Twelve of these hang in the outlet of an air conditioner and turn its air sideways. The user moves six at a time by a link bar, and they must stay where they are left.

Heights are from the underside of the pivot boss, depths from the pivot axis:
- Boss: 10 mm high, with an upright through hole 5.0 mm wide at the top and 5.2 mm at the bottom.
- Link bar: 2.6 mm thick, top face 24.4 mm down, with holes of 3.9 mm. The hole is 18 mm in front of the axis.
- The outlet's roof passes 1.4 mm above the boss's underside at the axis and rises 20° toward the back.
- Vanes stand 46 mm apart and swing 35° each way.
- Air at about 5 m/s, cold and damp or warm.
- Fitted by hand without tools; 2.4 million a year.

At 2.4 million a year the vane should be one moulding that needs no screw or spring. Polypropylene bends without cracking, so both joints are split snap pins.

The upper pin is 4.8 mm thick, with a barb that catches above the boss. Below the barb a band 5.5 mm across is squeezed into the 5 mm hole. Its two halves press outward, and that friction holds the setting. Air at 5 m/s pushes on the vane with only about 0.03 N. Polypropylene relaxes, so the grip after years is to be tested.

The upper pin's slot widens from 1.2 mm at its foot to 2.2 mm at the tip, so that the barb can pass the boss. With a slot of 1.2 mm throughout, the pin would jam on its way in: squeezed shut, the barb would still measure 5.2 mm over its corners, and the hole narrows to 5.0 mm. With the wider slot the tips meet only when the barb is down to about 4.9 mm. The halves are softer for it and grip about a sixth less, which the air's light push allows.

The lower pin, 3.7 mm, turns freely in the link bar. Its barb leaves the bar some play.

The blade is 1.5 mm thick and 60 mm long, with more of it behind the pivot than in front. Its top edge slopes to clear the roof. The pins' slots run across the blade, in line with the mould's opening, so no slides are needed.

The model, in CadQuery:

```python
"""Vane."""

import cadquery as cq

VANE_ARM = 18
VANE_BOSS = 10
LINK_Z = -27


def snap_pin(d, length, grip=0, tip=1.2):
    """A split pin with a barb, from z = 0 up; a band under the barb that stands grip proud makes its halves a friction spring.
    The slot is 1.2 wide at its foot and tip wide at its end, to let the barb close."""
    r = d / 2
    pin = (
        cq.Workplane("XZ")
        .polyline([(0, -1), (r, -1), (r, length - 3), (r + grip, length - 2), (r + grip, length), (r + grip + 0.3, length), (r - 0.4, length + 2.5), (0, length + 2.5)])
        .close()
        .revolve(360, (0, 0, 0), (0, 1, 0))
    )
    base = cq.Workplane("XY", origin=(0, 0, 0.5))
    slot = (
        cq.Workplane("YZ")
        .polyline([(-0.6, 0.5), (0.6, 0.5), (tip / 2, length + 2.5), (-tip / 2, length + 2.5)])
        .close()
        .extrude(d, both=True)
    )
    flats = base.pushPoints([(-0.69 * d, 0), (0.69 * d, 0)]).rect(0.62 * d, 2 * d).extrude(length + 2.5)
    return pin.cut(slot).cut(flats)


vane = (
    cq.Workplane("YZ")
    .polyline([(-22, -10.5), (-4, -3), (-4, -1), (4, -1), (34, 6), (38, -28), (24, -30), (10, LINK_Z + 3), (-22, LINK_Z + 3)])
    .close()
    .extrude(0.75, both=True)
)
boss = cq.Workplane("XY", origin=(0, 0, -1.6)).circle(7 / 2).extrude(1.4)
link_pin = snap_pin(3.7, 3.2).rotate((0, 0, 0), (0, 1, 0), 180).translate((0, -VANE_ARM, LINK_Z + 3))

result = vane.union(snap_pin(4.8, VANE_BOSS + 0.2, 0.35, 2.2)).union(boss).union(link_pin)
```
